- A one-way door in a pool robot's filter basket. Suction opens it; it must fall shut by itself under water, so that debris stays in when the robot is lifted out.
- Measured in mm from the hinge line, at the basket's middle:
  - intake throat: its flat top edge is 3 below the hinge; the opening is 194 long and runs from 4.7 to 23.6 in front of it;
  - basket side walls: 105.5 to each side, with 3.3 holes on the hinge line for 3 mm pins;
  - basket back wall: 4.3 behind; it meets the side walls in inside corners of radius 3.
- It opens far enough not to choke the flow, but never so far that it stays up.
- Flow: about 10 m³/h, with grit and leaves.
- 40,000 a year; each robot has two.

With no spring, the flap's own weight has to close it, so the material must sink. Acetal is 1.4 times as dense as water; polypropylene would float and stay open.

The plate is 2 mm thick, 209.6 mm long and reaches 25.4 mm forward of the hinge. It lies flat on the throat's edge and overlaps the opening by nearly 2 mm in front. At each end 0.7 mm stays free to the basket's walls.

Two small tabs stand up near the hinge and meet the back wall at 75 degrees. There the flap is nearly out of the stream, yet its weight still hangs in front of the hinge and brings it down.

Thicker blocks at the ends have 2.94 mm holes. The 3 mm pins are pressed in there and turn in the basket's 3.3 mm holes, which leaves play for grit.

These blocks end 102.7 mm from the middle, short of the plate's ends, to clear the basket's rounded corners. When the flap swings, their upper rear corners pass 3.7 mm behind the hinge; blocks 2 mm longer would run about 0.2 mm into the rounding, and the flap could catch there and stay open. At this length they clear it by 0.6 mm, and the pins are still held over 5.9 mm. Beyond the blocks, the pins lie in a groove 0.5 mm deep in the plate.

It is injection moulded, with a slide at each end for the pin's hole.

The model, in CadQuery:

```python
"""Intake flap."""

import cadquery as cq

DRAFT = 1
THROAT_Z = 52
FLAP_AT = (0, -70.6, 55)
FLAP_HALF = 104.8
FLAP_REACH = 25.4


def block(xs, ys, zs, r=0, draft=DRAFT):
    """A box with corner radius r that has its sizes at zs[0] and narrows toward zs[1]."""
    outline = cq.Sketch().rect(abs(xs[1] - xs[0]), abs(ys[1] - ys[0]))
    if r:
        outline = outline.vertices().fillet(r).reset()
    return (
        cq.Workplane("XY", origin=(sum(xs) / 2, sum(ys) / 2, zs[0]))
        .placeSketch(outline)
        .extrude(zs[1] - zs[0], taper=draft)
    )


def flap_pin_hole(s):
    return cq.Workplane("YZ", origin=(s * (FLAP_HALF - 8), 0, 0)).circle(2.94 / 2).extrude(s * 9)


low = THROAT_Z - FLAP_AT[2]
flap = block((-FLAP_HALF, FLAP_HALF), (-FLAP_REACH, 2.6), (low, low + 2), 2)
for s in (1, -1):
    # these swing clear of the basket's rounded corners
    flap = flap.union(block((s * (FLAP_HALF - 9.8), s * (FLAP_HALF - 2.1)), (-2.8, 2.5), (low, 2.8)))
    # these meet the basket's back wall
    flap = flap.union(block((s * 60, s * 62), (-9, -3), (low, 5.2)))
    flap = flap.cut(flap_pin_hole(s))

result = flap
```
